Under a small robot, a flat steel tray carries the battery pack on its lower face. This part holds the pack up against it. Origin on the tray's underside above the pack's middle, z up, in mm.

- Pack: 68 along y, 37 along x, 19 high, 98 g. It must not shift when the robot stops or is picked up.
- A foam pad between tray and pack is 2 thick when squeezed.
- Fixing points: M3 at (0, ±49), driven from below.
- The floor is 34 under the tray, and 10 must stay free.
- The pack's three wires leave its −x side at half height, between y 10.7 and 15.3.
- The pack is changed with hand tools.
- Five a year, indoors.

The pack needs support from below and a stop on all four sides, and it should drop out when two screws are undone. A hat-shaped strap does that in one piece of 1.5 mm galvanised sheet, laser-cut and bent.

The strap is 24 wide. Its walls stand 69.2 apart inside, so the pack has 0.6 of play at each end. Its floor lies 21 below the tray, which is pad plus pack, so tightening the screws squeezes the foam and holds the pack still. With the sheet's thickness it reaches 22.5 down and leaves 11.5 over the floor.

Two tabs, 13 high, stop the pack sideways with the same 0.6. They are 16 wide and so end at y 8, which is 2.7 short of the wires, or 2.1 when the pack has slid over by its 0.6. Tabs 20 wide would leave 0.7, which the same play cuts to 0.1, and a laser-cut edge that close would chafe the wires. All edges are deburred, for the sake of the wires and the pack's sleeve.

The flanges run out to y ±55 for the screws at ±49. They are bent first, then the tabs, then the walls.

The model, in build123d:

```python
"""Battery cradle. A hat section whose flanges lie under the tray, at z = 0, with a tab on each side of the pack. Deburr all edges."""

from build123d import *

SIDES = (-1, 1)  # left, right
M3_CLEAR = 3.4
THIN_SHEET = 1.5
BRACKET_R = 2
FAN_HOLES = 20
SIDE_FAN_X = 48.5
SIDE_FAN_Y = 45
ANGLE_SCREW = 4
ANGLE_SCREWS = [(SIDE_FAN_X + sx * FAN_HOLES / 2, sy * (SIDE_FAN_Y + ANGLE_SCREW)) for sx in SIDES for sy in SIDES]
REAR_SCREW = (111, 20.5)
SPACERS = ANGLE_SCREWS[2:] + [(REAR_SCREW[0], s * REAR_SCREW[1]) for s in SIDES]
TRAY_R = 4
PACK_X, CRADLE_SCREW_Y = SPACERS[1]
PACK_L, PACK_W, PACK_H = 68, 37, 19
PAD_SQUEEZED = 2
PACK_PLAY, CRADLE_W, CRADLE_END, CRADLE_TAB_W, CRADLE_TAB_H = 0.6, 24, 55, 16, 13  # the tabs end well short of the pack's wires
CRADLE_DEPTH = PAD_SQUEEZED + PACK_H


def strip(corners, radii, thickness):
    """The edge view of bent sheet: one face runs through the corners, and the metal lies to its left."""
    points = [Vector(p) for p in corners]
    lefts = [Vector(0, 0, 1).cross(b - a).normalized() for a, b in zip(points, points[1:])]
    mitres = [lefts[0], *((a + b) / (1 + a.dot(b)) for a, b in zip(lefts, lefts[1:])), lefts[-1]]
    others = [p + m * thickness for p, m in zip(points, mitres)]
    with BuildSketch(mode=Mode.PRIVATE) as view:
        with BuildLine():
            Polyline(*points, *others[::-1], close=True)
        make_face()
        for k, radius in enumerate(radii, 1):
            to_left = lefts[k - 1].cross(lefts[k]).Z > 0
            fillet(view.vertices().sort_by_distance(points[k])[0], radius + thickness * to_left)
            fillet(view.vertices().sort_by_distance(others[k])[0], radius + thickness * (not to_left))
    return view.sketch


x, y, floor = PACK_W / 2 + PACK_PLAY, PACK_L / 2 + PACK_PLAY, -CRADLE_DEPTH
with BuildPart() as cradle:
    with BuildSketch(Plane.YZ):
        add(strip([(CRADLE_END, 0), (y, 0), (y, floor), (-y, floor), (-y, 0), (-CRADLE_END, 0)], [THIN_SHEET] * 4, THIN_SHEET))
    extrude(amount=CRADLE_W / 2, both=True)
    ends = cradle.edges().filter_by(Axis.Z).group_by(Axis.Y)
    fillet(ends[0] + ends[-1], TRAY_R)
    with BuildSketch(Plane.XZ):
        add(strip([(x, floor + CRADLE_TAB_H), (x, floor), (-x, floor), (-x, floor + CRADLE_TAB_H)], [THIN_SHEET] * 2, THIN_SHEET))
    extrude(amount=CRADLE_TAB_W / 2, both=True)
    fillet(cradle.edges().filter_by(Axis.X).filter_by_position(Axis.Z, floor + CRADLE_TAB_H - 0.1, floor + CRADLE_TAB_H + 0.1), BRACKET_R)
    with Locations([(0, s * CRADLE_SCREW_Y) for s in SIDES]):
        Hole(M3_CLEAR / 2)

result = cradle.part
```
